Please design the sheet for a servo motor's stator core, 90 mm long. The motor has 8 poles, runs at 2000 rpm and gives 54 N m at peak.

The core sits in an aluminium housing bored 165 H7 and must not turn in it with both at 100 °C. The housing may be heated to 200 °C for assembly. Inside turns a rotor 102.6 mm across its band. The winding has 18 coils, each of 19 turns of two 1.18 mm enamelled wires; two coil sides share a slot, laid in wire by wire, with film insulation round them. Finished cores are handled as one block. For 5,000 motors a year we need 900,000 sheets at a thickness of 0.5 mm; tell me if you want another.

Eight poles at 2000 rpm make 133 Hz, for which 0.5 mm M400-50A is thin enough. At 900,000 a year a progressive die is the only sensible tool.

The bore is 104 mm, which leaves a running gap of 0.7 mm. Eighteen slots lie between parallel teeth 10 mm wide, from 54 to 71 mm from the axis. A slot holds 76 wires, 83 mm² of copper in about 202 mm², which leaves room for film and hand laying. The 3 mm mouth passes the wires.

The outside is 165.25 mm, +0.09 / -0.03, so the core is at least 0.18 mm tight in its bore. Aluminium outgrows steel by 0.0019 mm per degree here; at 100 °C that takes 0.15 mm, and the core still grips. At 200 °C the housing slips over it.

Six notches of R1.5 in the rim take weld seams that make the stack one block. They lie behind teeth, where the yoke is backed by metal.

The part in FreeCAD (millimetres):

```python
"""Stator lamination."""

import math
import FreeCAD as App
import Part
from FreeCAD import Vector

STATOR_SEAT_D = 165
SHEET = 0.5
SHRINK_FIT = 0.25  # the housing goes on at 200 C; it outgrows the core by 0.0019 a degree, and the least fit still grips at 115 C
STATOR_D, STATOR_BORE = STATOR_SEAT_D + SHRINK_FIT, 104
SLOTS, TOOTH_W, SLOT_MOUTH = 18, 10, 3
SLOT_SHOULDER, SLOT_FLOOR, SLOT_R = 54, 71, 1.5  # from the axis
WELD_NOTCHES, WELD_NOTCH_R, WELD_NOTCH_FROM = 6, 1.5, 30
SLOT_STEP = 360 / SLOTS

ORIGIN, AXIS = Vector(0, 0, 0), Vector(0, 0, 1)


def lean(depth, angle):
    return depth * math.tan(math.radians(angle))


def slot_side(x):
    """Half the width of a stator slot at x from the axis, between teeth with parallel flanks."""
    return lean(x, SLOT_STEP / 2) - TOOTH_W / 2 / math.cos(math.radians(SLOT_STEP / 2))


def slot_corners():
    upper = [(STATOR_BORE / 2 - 1, SLOT_MOUTH / 2), (SLOT_SHOULDER, SLOT_MOUTH / 2), (SLOT_SHOULDER, slot_side(SLOT_SHOULDER)), (SLOT_FLOOR, slot_side(SLOT_FLOOR))]
    return [(x, -y) for x, y in upper] + upper[::-1]


points = [Vector(x, y, 0) for x, y in slot_corners()]
slot = Part.Face(Part.makePolygon(points + points[:1])).extrude(Vector(0, 0, SHEET))
floor_corners = [e for e in slot.Edges if abs(e.Length - SHEET) < 1e-6 and e.CenterOfMass.x > SLOT_FLOOR - 0.01]
slot = slot.makeFillet(SLOT_R, floor_corners)

notch = Part.makeCylinder(WELD_NOTCH_R, SHEET, Vector(STATOR_D / 2, 0, 0))

lamination = Part.makeCylinder(STATOR_D / 2, SHEET)
lamination.rotate(ORIGIN, AXIS, WELD_NOTCH_FROM)  # puts the cylinder's seam edge in a notch
lamination = lamination.cut(Part.makeCylinder(STATOR_BORE / 2, SHEET))
lamination = lamination.cut([slot.rotated(ORIGIN, AXIS, i * SLOT_STEP) for i in range(SLOTS)])
# the stack's weld seams lie in these
lamination = lamination.cut([notch.rotated(ORIGIN, AXIS, WELD_NOTCH_FROM + i * 360 / WELD_NOTCHES) for i in range(WELD_NOTCHES)])

result = lamination.removeSplitter()
Part.show(result)
```
